**Back-projection screen for a simulator cab**

Projectors on the inside light it; the crew sees its outer face in a mirror. Two pieces meet straight ahead and together span 180°.

Heights are from the hall floor, angles from straight ahead.

1. The picture lies on a sphere of radius 1,630, centred on the display's vertical axis at height 5,525. It fills heights 4,765 to 5,765.
2. The only supports are roof ribs at 20°, 50° and 90°. Each carries one bonded block, 50 high, on the outer face. Blocks must stay outside the picture, and no edge may rise above 5,890.
3. Nothing may cast a shadow from behind.
4. The cab accelerates upward at 5 m/s².
5. Twelve pieces a year.

Light has to pass through and scatter, so the piece is diffusing acrylic sheet, formed over a plug of radius 1,622, so that its outer face, 8 further out, lies on the sphere of radius 1,630. A quarter turn comes off that plug in one direction, although the top already curves back over the sphere's widest line.

The shell runs from 4,725 to 5,885. Below, 40 of margin keeps the cut edge out of sight. Above, 120 of margin makes room for the three blocks, which sit at about 5,856 and so clear the picture. Hanging the screen from its top leaves the back free of frames and shadows.

At 8 mm thick it weighs about 28 kg. Accelerated upward that is 420 N, or 140 N for each block, a light load for a bonded joint.

The edges are trimmed square, so the two pieces can be glued together in the middle with a thin line.

CAD program (CadQuery, mm):

```python
"""Screen."""

import math
import cadquery as cq

ZONES = 16
SCREEN_R, SCREEN_CENTRE, SCREEN_Z, SCREEN_WALL = 1630, 5525, (4725, 5885), 8


def polar(r, angle):
    return r * math.cos(math.radians(angle)), r * math.sin(math.radians(angle))


def sphere_line(radius, z0, z1, centre):
    """The meridian of a sphere of the display, as the ends and middles of its zones from z0 to z1."""
    low, high = (math.degrees(math.asin((z - centre) / radius)) for z in (z0, z1))
    points = [polar(radius, low + (high - low) * n / (2 * ZONES)) for n in range(2 * ZONES + 1)]
    return [(x, centre + z) for x, z in points]


def arcs(profile, points):
    for middle, end in zip(points[1::2], points[2::2]):
        profile = profile.threePointArc(middle, end)
    return profile


def quadrant(outer, inner):
    """A quarter turn of the wall between two meridians; each sphere is kept as several zones of the one true surface."""
    profile = arcs(cq.Workplane("XZ").moveTo(*outer[0]), outer)
    profile = arcs(profile.lineTo(*inner[-1]), inner[::-1])
    return profile.close().revolve(90, (0, 0, 0), (0, 1, 0), clean=False)


result = quadrant(*(sphere_line(SCREEN_R - inset, *SCREEN_Z, centre=SCREEN_CENTRE) for inset in (0, SCREEN_WALL)))
```
